Idler wheel for the rear end of a pool robot's rubber track; two per robot, 40,000 a year. Axial sizes are from the face of the bush's flange, outward.
- Bush: HDPE, fixed, 28.7 mm outside at the flange, tapering to 28 mm at its outer end. A retaining disc, 33 mm across, sits at 32.6 mm.
- Track: 3.5 mm thick, with 3 mm lugs outside. The axis is 48 mm above the ground.
- Track teeth inside: 2.5 mm high, about 4 mm thick, pitch 11.8 mm at the belt's mid-thickness. They stand in two rows, at 0.3 to 14.9 and 19.7 to 34.3 mm, staggered by half a pitch.
- The wheel must keep the track from wandering sideways.
- Room: from −3.4 to 37.8 mm.
- Load: 50 N from the track and 25 N of weight, at 38 rpm.
- Runs in chlorinated water with sand, without grease.

The ground height and the track leave a rim radius of 48 − 3 − 3.5 = 41.5 mm. At the belt's mid-thickness that gives 2π × 43.25 / 11.8 = 23 grooves in each row.

Acetal runs on HDPE without grease and keeps its size in water. The bore has 0.3 mm of play on the bush, and the hub has 0.3 mm to the flange and to the disc.

The grooves are about 7.5 mm wide at the rim against 4 mm teeth, so sand doesn't jam them. Between the rows stands a land 3.6 mm wide. It runs in the 4.8 mm gap between the teeth and guides the track both ways. The mould parts at this land, and the grooves open from it toward each face.

A 2.5 mm deck and six ribs join rim and hub, which is lighter than a solid wheel and cools faster. The rim is about 5 mm thick at the land and between the grooves, twice the deck, so it cools last and sets the moulding time. Six 10 mm holes let water and sand out.

The model, in build123d:

```python
"""Small wheel. Z points outward, and the face of the bush's flange is at Z = 11.7."""

import math
from build123d import *

WALL = 2.5
DRAFT = 1
FINE_DRAFT = 0.6  # ribs, bosses and bores
CORNER_R, ROOT_R = 1.25, 0.6  # inside corners between walls, and at the roots of ribs
SMALL_R = 48
LUG_H = 3
BELT = 3.5
SMALL_RIM = SMALL_R - LUG_H - BELT
SMALL_GROOVES = 23
GROOVE_W, GROOVE_DEEP, LAND_Z, LAND_W = 8, 2.8, 29, 3.6  # a land runs between the two rows of teeth, and guides the track both ways
WHEEL_Z, RIM_WALL = (10, 48), 5
DECK_Z = 41.5
HUB_R = 17
HUB_Z = 12
SPOKES, RIB, SMALL_SPOKE_Z = 6, 1.8, 22.5
BUSH_D = 28
BUSH_PLAY = 0.3


def tan(angle):
    return math.tan(math.radians(angle))


def blended(*corners):
    """A face through (x, y), rounded at each corner that is given as (x, y, radius)."""
    face = Face(Wire.make_polygon([corner[:2] for corner in corners]))
    for x, y, radius in (corner for corner in corners if len(corner) > 2):
        face = face.fillet_2d(radius, face.vertices().sort_by_distance((x, y, 0))[:1])
    return face


def rounded(x0, x1, y0, y1, r, z):
    corners = Wire.make_polygon([(x0, y0, z), (x1, y0, z), (x1, y1, z), (x0, y1, z)])
    return corners.fillet_2d(r, corners.vertices()) if r else corners


def pad(x0, x1, y0, y1, r, z0, z1, draft=DRAFT):
    """A rounded block, as given at z0, that narrows by its draft toward z1."""
    s = abs(z1 - z0) * tan(draft)
    return Solid.make_loft([rounded(x0, x1, y0, y1, r, z0), rounded(x0 + s, x1 - s, y0 + s, y1 - s, r and r - s, z1)], ruled=True)


def ring_of(count, shape, start=0.0):
    return [shape.rotate(Axis.Z, start + k * 360 / count) for k in range(count)]


def wheel_grooves(rim, count):
    """Two staggered rows of grooves for the track's teeth, from the land to each face of the wheel."""
    grooves = []
    for way, face in zip((-1, 1), WHEEL_Z):
        start, ends = LAND_Z + way * LAND_W / 2, []
        for z in (start, face + way):
            s = abs(z - start) * tan(FINE_DRAFT)
            floor, w = rim - GROOVE_DEEP - s, GROOVE_W / 2 + s
            ends.append(Wire.make_polygon([(floor, 1.2 - w, z), (rim + 1, -w, z), (rim + 1, w, z), (floor, w - 1.2, z)]))
        grooves += ring_of(count, Solid.make_loft(ends, ruled=True), (way > 0) * 180 / count)
    return grooves


def wheel_tread(rim):
    """The rim's half section from its outer face to its inner one: crowned at the land."""
    return [(rim - abs(z - LAND_Z) * tan(FINE_DRAFT), z) for z in (WHEEL_Z[1], LAND_Z, WHEEL_Z[0])]


def wheel_hub():
    """The hub's half section, from the deck's underside round to its top."""
    bore, s = (BUSH_D + BUSH_PLAY) / 2, (DECK_Z - HUB_Z) * tan(FINE_DRAFT)
    return [(HUB_R + s, DECK_Z, CORNER_R), (HUB_R, HUB_Z), (bore + s + 0.5, HUB_Z), (bore + s, HUB_Z + 0.5), (bore, DECK_Z + WALL)]


(z0, z1), lean, inner = WHEEL_Z, tan(FINE_DRAFT), SMALL_RIM - RIM_WALL
with BuildPart() as wheel:
    with BuildSketch(Plane.XZ):
        add(blended(*wheel_hub(), (inner, DECK_Z + WALL, CORNER_R), (inner + 0.5, z1), *wheel_tread(SMALL_RIM), (inner, z0), (inner - (DECK_Z - z0) * lean, DECK_Z, CORNER_R)))
    revolve(axis=Axis.Z)
    add(ring_of(SPOKES, pad(HUB_R - 1, inner + 0.6, -RIB / 2 - 0.2, RIB / 2 + 0.2, 0, DECK_Z + 1, SMALL_SPOKE_Z, FINE_DRAFT)))
    fillet(wheel.edges(Select.NEW), ROOT_R)
    add(wheel_grooves(SMALL_RIM, SMALL_GROOVES), mode=Mode.SUBTRACT)
    with PolarLocations((HUB_R + inner) / 2, SPOKES, 180 / SPOKES):
        with Locations((0, 0, DECK_Z + 1)):
            Cylinder(5, 2 * WALL, mode=Mode.SUBTRACT)

result = wheel.part
```
